- Outer half of a robot's right arm, a hollow shell that swings at the shoulder and carries a light in its forearm.
- Datum: shoulder axis; "out" is measured from the robot's mid-plane.
- Inner half: meets it at out 180 mm. Its edge runs from 38 up to 321 down; forward/back it reaches 50/44 at 25 down, 75/35 at 135 and 130/11 at 215, and lies 22 to 165 forward at 275. Sockets of 4 mm at 12 back, 100 down, and 12 forward, 185 down.
- Shoulder hub: four M3 screws on a 24 mm circle, at 45 degrees to the vertical, arriving through a face at out 164.
- Light: oval board, 112 × 76 mm, lying at out 188; centre 91 forward, 252 down; long axis rising 38 degrees rearward. Its ring is 114 × 78 mm. Two M3 screws pass 24 mm either side of centre on the long axis, into 7 mm bosses of the inner half that end at out 186, and a cable passes near the centre.
- Stay within out 230.
- Loads: 0.2 kg hung on the hand; 2.5 N m at the shoulder before the drive slips.
- 1,000 a year, indoors, touched by visitors.

Weight costs torque at the shoulder, so I keep the wall at 2 mm and mould the half in ABS. The curved shape, bosses and pegs then come out of one tool, which opens sideways along the shoulder's axis.

Four 7 mm bosses run from the outer wall to the face at out 164, with 4 mm holes for threaded inserts. The hub's screws therefore clamp both halves of the arm. At 2.5 N m each screw carries 2.5/(4 × 0.012) = 52 N sideways. The bosses stand up to 34 mm tall and could not take that alone: with a section modulus of 41 mm³ at the root they would bend at 52 × 34/41 = 43 MPa, about where ABS yields. The light's two screws therefore clamp the halves together as well. They sit 252 mm down, where 2.5/0.252 = 10 N is enough to pass the outer half's load to the inner one, and the hub's screws then work on the inner half's floor. The light's screws must be tight before the arm is loaded. Two 3.6 mm pegs, standing 5 mm past the joint, line up the halves between the hub and the light.

The light sits in an oval well with its floor at out 188. The well's wall leans 1 degree and its inner corners are rounded to 1 mm. The floor has two 3.4 mm screw holes and a 14 mm hole for the cable. A groove 1.2 mm wide and 0.7 mm deep marks the elbow and leaves 1.3 mm of wall.

CAD program (build123d, mm):

```python
"""Right outer arm.

Drawn where it stands on the robot: x = 0 is the mid-plane, z = 0 the floor, and -y is forward. The shoulder axis lies at z = 825.
The left arm is drawn first, at +x, and then mirrored to -x.
"""

import math
from bisect import bisect
from functools import cache
from itertools import accumulate
from build123d import *

LEFT = 1
RIGHT = -1
OUTER = 1
SIDES = (LEFT, RIGHT)
X = Vector(1, 0, 0)
FAR = 600  # longer than anything that a cut has to pass
SKIN_LEAN = 0.015  # draft of each half at its parting
DRAFT = 0.5  # degrees, on bosses and pegs; the light's well has twice as much
PILOT = 2.3
ARM_ROWS = [(504, 176, 184, -116, -96), (510, 167, 193, -136, -74), (526, 158, 204, -155, -48), (550, 153, 212, -165, -22), (580, 150, 216, -156, -2),
            (610, 150, 216, -130, 11), (645, 151, 213, -96, 23), (690, 154, 209, -75, 35), (750, 158, 206, -61, 44), (800, 162, 202, -50, 44),
            (830, 163, 199, -41, 41), (850, 166, 195, -30, 31), (860, 171, 189, -16, 18), (863, 176, 184, -6, 8)]
ARM_X, ARM_FULL, ARM_WALL = 180, 2.3, 2
ELBOW_LINE, ELBOW_GROOVE = [(-125, 648), (-88, 634), (-55, 631), (-20, 618), (22, 590)], (1.2, 0.7)
ARM_PEGS, PEG_D, PEG_LONG, ARM_BOSS, ARM_INSERT = [(12, 725), (-12, 640)], 3.6, 5, 7, 4
RING_AT = (-91, 573)
RING_ANGLE = 38
RING_AXES = (57, 39)
LED_X = 188
RING_SCREW = 24
LED_WINDOW = 14
CLEAR = {2.5: 2.9, 3: 3.4, 4: 4.5, 5: 5.5, 6: 6.6, 10: 10.5}  # ISO 273
BRIDGE_HALF = 102
SHOULDER_Z = 825
JOINT_GAP = 1
SHOULDER_HOUSING = dict(spigot=24, flange=42, flange_long=12, body=36, long=45, bore=18.5, pcd=34, stop=14.25)
HUB_LONG = 13
HUB_PCD = 24
HUB_X = BRIDGE_HALF + SHOULDER_HOUSING["long"] + JOINT_GAP
ARM_ROOT_X = HUB_X + HUB_LONG
ROOT_FLOOR = 1.5 * ARM_WALL


def even(rows, count):
    """Rows at even steps, on curves that pass through the given rows and never overshoot them."""
    steps = [math.hypot(b[0] - a[0], max(abs(v - u) for u, v in zip(a[1:], b[1:]))) for a, b in zip(rows, rows[1:])]
    rates = [[(v - u) / h for u, v in zip(a, b)] for a, b, h in zip(rows, rows[1:], steps)]
    slopes = [rates[0], *([2 * p * q / (p + q) if p * q > 0 else 0 for p, q in zip(a, b)] for a, b in zip(rates, rates[1:])), rates[-1]]
    run, out = [0, *accumulate(steps)], []
    for i in range(count):
        s = run[-1] * i / (count - 1)
        k = min(bisect(run, s), len(steps)) - 1
        t, h = (s - run[k]) / steps[k], steps[k]
        out.append([(1 + 2 * t) * (1 - t) ** 2 * a + t * (1 - t) ** 2 * h * p + t * t * (3 - 2 * t) * b + t * t * (t - 1) * h * q
                    for a, b, p, q in zip(rows[k], rows[k + 1], slopes[k], slopes[k + 1])])
    return out


def arch(half, high, p, q, spans, lean=0.0):
    """Evenly spaced points (across, up) on half of a superellipse; p and q say how full it is, and lean is its draft."""
    turns = [k * math.pi / 400 for k in range(401)]
    rise = [math.sin(t) ** (2 / q) if 0 < k < 400 else 0 for k, t in enumerate(turns)]
    fine = [Vector((half - lean * high * r) * math.copysign(abs(math.cos(t)) ** (2 / p), math.cos(t)), high * r) for t, r in zip(turns, rise)]
    run = [0, *accumulate((b - a).length for a, b in zip(fine, fine[1:]))]
    spots = [(min(bisect(run, s := run[-1] * k / spans), 400) - 1, s) for k in range(spans + 1)]
    return [tuple(fine[i] + (fine[i + 1] - fine[i]) * ((s - run[i]) / (run[i + 1] - run[i])))[:2] for i, s in spots]


def sunk(grid, depth, closed=False):
    """A grid of sections moved inward by depth, square to the surface; the first and the last section stay flat."""
    out, count = [], len(grid[0])
    for i, row in enumerate(grid):
        before, after, middle, moved = grid[max(i - 1, 0)], grid[min(i + 1, len(grid) - 1)], sum(row, Vector()) / count, []
        for j, point in enumerate(row):
            across = row[(j + 1) % count] - row[j - 1] if closed else row[min(j + 1, count - 1)] - row[max(j - 1, 0)]
            moved.append(across.cross(after[j] - before[j]).normalized())
        way = math.copysign(depth, sum(n.dot(middle - p) for n, p in zip(moved, row)))
        moved = [p + n * way for p, n in zip(row, moved)]
        if i in (0, len(grid) - 1):
            level = sum(p.Z for p in moved) / count
            moved = [Vector(p.X, p.Y, level) for p in moved]
        out.append(moved)
    return out


def half_body(grid, depth, pull):
    """Half a body through arched sections, depth under its skin. The deeper it lies, the further it reaches past the parting."""
    wires = []
    for row in sunk(grid, depth):
        row[0], row[-1] = (p - pull * (p.dot(pull) - grid[0][0].dot(pull) + depth / 4) for p in (row[0], row[-1]))
        ways = [(b - a) * 0.25 + pull * (b - a).dot(pull) * 0.75 for a, b in (row[:2], row[-2:])]
        curve = Edge.make_spline(row, ways, parameters=list(range(len(row))), scale=False)
        wires.append(Wire([curve, Edge.make_line(row[-1], row[0])]))
    return Solid.make_loft(wires)


@cache
def arm_grid(side):
    return [[Vector(ARM_X + side * x, (y0 + y1) / 2 + y, z) for y, x in arch((y1 - y0) / 2, outer - ARM_X if side == OUTER else ARM_X - inner, ARM_FULL, ARM_FULL, 10, SKIN_LEAN)]
            for z, inner, outer, y0, y1 in even(ARM_ROWS, 40)]


@cache
def arm(side, depth=0):
    """The outer or the inner half of the left arm."""
    return half_body(arm_grid(side), depth, Vector(side, 0, 0))


def tan(degrees):
    return math.tan(math.radians(degrees))


def polar(radius, degrees):
    return radius * math.cos(math.radians(degrees)), radius * math.sin(math.radians(degrees))


def bolt_circle(diameter, first=45):
    return [polar(diameter / 2, first + 90 * k) for k in range(4)]


def slab(x=(-FAR, FAR), y=(-FAR, FAR), z=(-FAR, 2 * FAR)):
    return Solid.make_box(x[1] - x[0], y[1] - y[0], z[1] - z[0], Plane((x[0], y[0], z[0])))


def peg(at, way, d, long, draft=0):
    """A round pin that is d across where it starts, and widens by its draft."""
    start = Plane(at, z_dir=way)
    return Solid.make_cone(d / 2, d / 2 + long * tan(draft), long, start) if draft else Solid.make_cylinder(d / 2, long, start)


def prism(shape, plane, long):
    return Solid.extrude(plane * shape.faces()[0], plane.z_dir * long)


def cut(*tools):
    """Takes these solids off the part that is being built."""
    add(list(tools), mode=Mode.SUBTRACT)


def inside_corners(part, longer=0):
    """The edges, longer than so, along which two faces meet in a sharp inside corner."""
    sides = {}
    for face in part.faces():
        for edge in face.edges().filter_by(lambda edge: edge.length > longer):
            sides.setdefault(edge, []).append(face.normal_at(edge @ 0.5))
    return ShapeList(edge for edge, normals in sides.items() if normals[0].cross(normals[-1]).dot(edge % 0.5) < -0.5)


def add_bosses(spots, way, d, within, pilot=PILOT, long=45):
    """Screw bosses that run from their free ends into the wall, cored right down to it."""
    add([solid for at in spots for solid in ((peg(at, way, d, long, DRAFT) - peg(at, way, pilot, long, -DRAFT)) & within).solids()])


def shifted(points, by):
    """The points of a curve, moved to the right of its way."""
    points = [Vector(p) for p in points]
    ways = [(points[min(k + 1, len(points) - 1)] - points[max(k - 1, 0)]).normalized() for k in range(len(points))]
    return [p + Vector(way.Y, -way.X) * by for p, way in zip(points, ways)]


RING = Plane((0, *RING_AT), x_dir=(0, *polar(1, RING_ANGLE)), z_dir=X)  # the left light ring; its long axis points to the elbow
RING_FIXINGS = [RING.from_local_coords((s * RING_SCREW, 0, LED_X - ARM_WALL)) for s in SIDES]
HUB_FIXINGS = [Vector(ARM_ROOT_X + ROOT_FLOOR, y, SHOULDER_Z + z) for y, z in bolt_circle(HUB_PCD)]


def ring_body(grow, x0, x1, draft=0):
    """An oval body about the light ring's axis, from x0 to x1; it narrows by its draft."""
    ends = ((grow, x0), (grow - (x1 - x0) * tan(draft), x1))
    return Solid.make_loft([Wire.make_ellipse(RING_AXES[0] + g, RING_AXES[1] + g, RING.offset(x)) for g, x in ends], ruled=True)


def elbow_groove(side):
    wide, deep = ELBOW_GROOVE
    upper, lower = shifted(ELBOW_LINE, -wide / 2), shifted(ELBOW_LINE, wide / 2)
    line = Wire([Edge.make_spline(upper), Edge.make_line(upper[-1], lower[-1]), Edge.make_spline(lower[::-1]), Edge.make_line(lower[0], upper[0])])
    return prism(Face(line), Plane.YZ.offset(ARM_X - 50), 100) - arm(side, deep)


@cache
def outer_arm_form(depth):
    """The outer half as a solid, depth under its outer face, with the well that holds the light."""
    with BuildPart() as form:
        add(arm(OUTER, depth))
        cut(ring_body(depth, LED_X - depth, LED_X + 40, -2 * DRAFT))
    return form.part


@cache
def make_left_outer_arm():
    with BuildPart() as half:
        add(outer_arm_form(0))
        cut(outer_arm_form(ARM_WALL))
        fillet(inside_corners(half.part, longer=FAR / 4), ARM_WALL / 2)  # at the floor and the mouth of the light's well
        wall = arm(OUTER, ARM_WALL / 2) + slab(x=(0, ARM_X + 1))
        add_bosses(HUB_FIXINGS, X, ARM_BOSS, wall, ARM_INSERT)
        add([peg((ARM_X - PEG_LONG, y, z), X, PEG_D, 45, DRAFT) & wall for y, z in ARM_PEGS])
        cut(*(peg(at, X, CLEAR[3], ARM_WALL) for at in RING_FIXINGS), peg((LED_X, *RING_AT), -X, LED_WINDOW, ARM_WALL))
        cut(elbow_groove(OUTER))
    return half.part


left = make_left_outer_arm()

with BuildPart() as right:
    add(mirror(left, Plane.YZ, mode=Mode.PRIVATE))

result = right.part
```
